A folding scissor carries hoses and cables from a truck's cabinet to its moving mast. This piece holds the scissor's mast end. One per truck, 20 trucks a year.

Take x from the truck's back, y from its middle and z from the ground. The mast offers a flat steel face at y = 430, from x = 905 to 1,053 and above z = 480, to which you may weld. The scissor works against a plane at y = 620, on the side toward the mast, and its bars' round ends reach 22.5 past their pivots. One of its ends turns on a 10 mm shoulder screw at x = 985, z = 1,120. The other has an 18 mm roller that travels straight below, between z = 513.5 and 985.6. A hose clamp sits above, at x = 990, z = 1,165, with an M5 screw and a 3.8 mm peg 7 higher.

The scissor and its lines load the piece with up to 300 N. Stay above z = 440, where the truck's leg passes underneath.

The scissor's plane stands 190 mm away from the mast, so the piece must bridge that gap and still be stiff. One bend does both. A 5 mm sheet of S235 is laser-cut and folded into an angle: one side is the guide, and the other runs back to the mast, where its edge is welded along 704 mm of height.

The upper pivot is a 10.2 hole. Below it is a slot 18.4 wide, which gives the roller 0.4 of play. The slot runs 2 past the roller's travel at each end, so the roller never acts as a stop. Under the slot 16 mm of sheet closes the guide. The bottom edge is at z = 486, clear of the leg.

The clamp has a 5.5 hole and a 4.2 hole for its peg, which keeps it from turning.

The model, in FreeCAD:

```python
"""Mast guide. Drawn lying flat: x is the truck's x, y is the height above the ground, and z runs from the guide's outer face, at the truck's y = 625, toward the mast."""

import math
import FreeCAD as App
import Part
from FreeCAD import Vector

CLEAR = {4: 4.5, 5: 5.5, 6: 6.6, 8: 9, 10: 11, 12: 13.5, 14: 15.5, 16: 17.5}
PIVOT_HOLE = 10.2
REACH = 2090
REACH_ENDS = (-5, REACH + 10)  # where the buffers are met
REACH_OVERRUN = 20  # the scissor can follow so far while the front buffers give
MAST_HALF = 430
CELLS = 4
SCISSOR_X = 725
SCISSOR_Z = 1120
CELL = 65
SCISSOR_BAR = 610
SCISSOR_LOW = SCISSOR_Z - math.sqrt(SCISSOR_BAR**2 - CELL**2)
SCISSOR_HIGH = SCISSOR_Z - math.sqrt(SCISSOR_BAR**2 - (CELL + (REACH_ENDS[1] + REACH_OVERRUN) / CELLS) ** 2)
GUIDE_Y = 620
GUIDE_SHEET = 5
GUIDE_ROLLER = 18
GUIDE_ROLLER_PLAY = 0.4
CLIP_PEG = 7
PEG_HOLE = 4.2
MAST_CLAMP = (990, 1165)
GUIDE_TOP = 1190


def hole(d, x, y):
    return Part.makeCylinder(d / 2, GUIDE_SHEET + 2, Vector(x, y, -1))


def slot(wide, x, y0, y1):
    """An upright slot, with its end centres at y0 and y1."""
    r = wide / 2
    edges = [
        Part.LineSegment(Vector(x + r, y0, -1), Vector(x + r, y1, -1)).toShape(),
        Part.Arc(Vector(x + r, y1, -1), Vector(x, y1 + r, -1), Vector(x - r, y1, -1)).toShape(),
        Part.LineSegment(Vector(x - r, y1, -1), Vector(x - r, y0, -1)).toShape(),
        Part.Arc(Vector(x - r, y0, -1), Vector(x, y0 - r, -1), Vector(x + r, y0, -1)).toShape(),
    ]
    return Part.Face(Part.Wire(edges)).extrude(Vector(0, 0, GUIDE_SHEET + 2))


t, (low, high), x = GUIDE_SHEET, (486, GUIDE_TOP), SCISSOR_X + CELLS * CELL

# the folded sheet's section, with an inner bend radius of t
bend = x + 28
top = 2 * t + GUIDE_Y - t - MAST_HALF
c = math.sqrt(0.5)
p = [
    Vector(x - 55, low, 0),
    Vector(bend, low, 0),
    Vector(bend + 2 * t, low, 2 * t),
    Vector(bend + 2 * t, low, top),
    Vector(bend + t, low, top),
    Vector(bend + t, low, 2 * t),
    Vector(bend, low, t),
    Vector(x - 55, low, t),
]
section = Part.Wire([
    Part.LineSegment(p[0], p[1]).toShape(),
    Part.Arc(p[1], Vector(bend + 2 * t * c, low, 2 * t * (1 - c)), p[2]).toShape(),
    Part.LineSegment(p[2], p[3]).toShape(),
    Part.LineSegment(p[3], p[4]).toShape(),
    Part.LineSegment(p[4], p[5]).toShape(),
    Part.Arc(p[5], Vector(bend + t * c, low, 2 * t - t * c), p[6]).toShape(),
    Part.LineSegment(p[6], p[7]).toShape(),
    Part.LineSegment(p[7], p[0]).toShape(),
])
angle = Part.Face(section).extrude(Vector(0, high - low, 0))

angle = angle.cut([
    hole(PIVOT_HOLE, x, SCISSOR_Z),
    slot(GUIDE_ROLLER + GUIDE_ROLLER_PLAY, x, SCISSOR_LOW - 2, SCISSOR_HIGH + 2),
    hole(CLEAR[5], *MAST_CLAMP),
    hole(PEG_HOLE, MAST_CLAMP[0], MAST_CLAMP[1] + CLIP_PEG),
])

result = angle
Part.show(result)
```
